Four of these join a sprayer's hull to its track frame, and the hull must come off again. Each sits between the hull's upright side wall, 3 mm mild steel, and a level pad on the frame. Taking the wall's outer face as zero, the pad runs from 10 to 54 mm outboard and is 80 long. It has two M10 threads, 32 out and 52 apart.

The hull's weight rests on the frame elsewhere. Your bracket holds the two together: allow 2.5 kN lengthwise from the track's pull, and 1.5 kN upward on one bracket when the machine is lifted by its hull and the frame hangs from it. The frame's next part stands 86 mm from the wall. Mud and water all year; 1,200 pieces.

An angle is all this needs: one leg welded to the wall, one bolted to the pad. I cut it from 4.76 mm S235 and bend it once, with an inside radius of 6 mm.

It is 80 mm wide, like the pad, and the foot reaches to the pad's outer edge at 54 mm. The upright leg is 28 mm high, which gives the weld room on both ends and along the top. The two 11 mm holes leave the bolts only 0.5 mm of play each way, and a welded hull can miss its threads by 2 mm. So each bracket is tacked to the wall while it is bolted to its pad and the hull stands on the frame. At 32 mm from the wall, the M10 heads stay clear of the bend.

Lifting sets the thickness. 1.5 kN at 29.6 mm from the middle of the upright leg is 44 N m; on a section of 80 × 4.76 mm that makes 147 MPa, under the 235 of the steel.

CAD program (build123d, mm):

```python
"""Hull bracket. Its foot points along +x from the hull's wall."""

import math
from build123d import *

SIDES = (-1, 1)  # one hole each way from the bracket's middle
SKIN = 1.9
SHEET = 3.04
STOUT = 4.76
BEND_R = {SKIN: 2, SHEET: 3, STOUT: 6}
CLEAR = {4: 4.5, 5: 5.5, 6: 6.6, 8: 9, 10: 11, 12: 13.5, 16: 17.5, 20: 21}
MOUNT_Y = 452
MOUNT_L = 80
MOUNT_W = 44
MOUNT_BOLTS = 52
HULL_Y = 420
CUT = Mode.SUBTRACT
UP = (0, 0, 1)


def tan(degrees):
    return math.tan(math.radians(degrees))


def holes(plane, d, points, depth=15):
    """Round holes through a sheet that lies on the plane."""
    with BuildSketch(plane) as circles:
        with Locations(*points):
            Circle(d / 2)
    extrude(circles.sketch, depth, both=True, mode=CUT)


def folded(t, metal, *facets, radii=None):
    """Bent sheet. The facets are the sharp-cornered outlines of one of its faces, and the metal lies on the side
    of the first that `metal` points to. Each later facet begins with the edge on which it hangs."""
    facets = [[Vector(p) for p in facet] for facet in facets]
    faces = [Face(Wire.make_polygon(facet)) for facet in facets]
    normals, bends = [faces[0].normal_at() * math.copysign(1, faces[0].normal_at().dot(Vector(metal)))], []
    for k, (a, b, *_) in enumerate(facets[1:], 1):
        j = next(j for j in range(k) if all(any((p - q).length < 1e-6 for q in facets[j]) for p in (a, b)))
        line, r = (b - a).normalized(), radii[k - 1] if radii else BEND_R[t]
        out, onward = (v - line * v.dot(line) for v in (a - faces[j].center(), faces[k].center() - a))
        out, onward = out.normalized(), onward.normalized()
        angle, axis, inward = out.get_angle(onward), out.cross(onward).normalized(), onward.dot(normals[j]) > 0
        normals.append(normals[j].rotate(Axis((0, 0, 0), axis), angle))
        back, spans = (r + t * inward) * tan(angle / 2), []
        for i, way in ((j, -out), (k, onward)):
            faces[i] = faces[i].split(Plane(a + way * back, z_dir=way)).faces()[0]
            spans.append(sorted((Vector(v) - a).dot(line) for v in faces[i].vertices() if (Vector(v) - a).dot(way) < back + 1e-4))
        p, q = (a - out * back + line * s for s in (max(s[0] for s in spans), min(s[-1] for s in spans)))
        section = Face(Wire.make_polygon([p, q, q + normals[j] * t, p + normals[j] * t]))
        bends.append(Solid.revolve(section, angle, Axis(p + normals[j] * (r + t if inward else -r), axis)))
    add([Solid.extrude(face, normal * t) for face, normal in zip(faces, normals)] + bends)


def strip(t, width, metal, *points, radii=None):
    """A bent strip of one width along y, through the corners (x, z) of one of its faces."""
    half = width / 2
    folded(t, metal, *[[(x, -half, z), (x, half, z), (u, half, w), (u, -half, w)] for (x, z), (u, w) in zip(points, points[1:])], radii=radii)


with BuildPart() as bracket:
    strip(STOUT, MOUNT_L, UP, (MOUNT_Y + MOUNT_W / 2 - HULL_Y, 0), (0, 0), (0, 28))
    holes(Plane.XY, CLEAR[10], [(MOUNT_Y - HULL_Y, k * MOUNT_BOLTS / 2) for k in SIDES])

result = bracket.part
```
